A hatch leaf in a machine hood swings through 141° on two fixed steel pins, 8 mm in diameter, one at the bottom and one at the top, about 1,010 mm apart. Design the block that joins leaf to pin; each hatch has two, and 240 are needed a year. The leaf is 8 mm plastic sheet, its inner face 8 mm from the pin's axis and its edge 46 mm beyond it. A pin leaves 25 mm of free length above a 17 mm washer, on which the lower block turns. The heaviest leaf weighs 6.3 kg, with its centre 316 mm from the axis. No lubrication.

Acetal runs dry on steel, so the block is its own bearing. It is milled from bar: 240 a year of so plain a shape do not repay a mould. The 20 mm height leaves 5 mm of the pin's 25 for play and errors of height. An 8.3 mm bore turns freely on the 8 mm pin.

The lower block carries 62 N on the ring between bore and washer, 169 mm², or 0.4 MPa. The leaf's overhang adds 62 x 316 / 1,010 = 19 N sideways, which is negligible on an 8 x 20 bearing. At 16 mm deep, the block brings its face to the leaf and keeps 3.8 mm of wall round the bore. Two M4 threads, 20 mm either side of the pin, go right through, so the screws get 12 mm of thread in the plastic.

The part in CadQuery (millimetres):

```python
"""Pivot block."""

import cadquery as cq

PIVOT_HOLE = 8.3
HATCH_BLOCK = (60, 16, 20)
HATCH_BOLTS = 4
HATCH_BOLT_POINTS = [(-20, 0), (20, 0)]


def make_pivot_block():
    return (
        cq.Workplane("XY")
        .box(*HATCH_BLOCK, centered=(True, True, False))
        .faces(">Z")
        .workplane(centerOption="CenterOfBoundBox")
        .hole(PIVOT_HOLE)
        # Tapped holes: through a wall
        .faces("<Y")
        .workplane(centerOption="CenterOfBoundBox")
        .pushPoints(HATCH_BOLT_POINTS)
        .hole(HATCH_BOLTS)
    )


result = make_pivot_block()
```
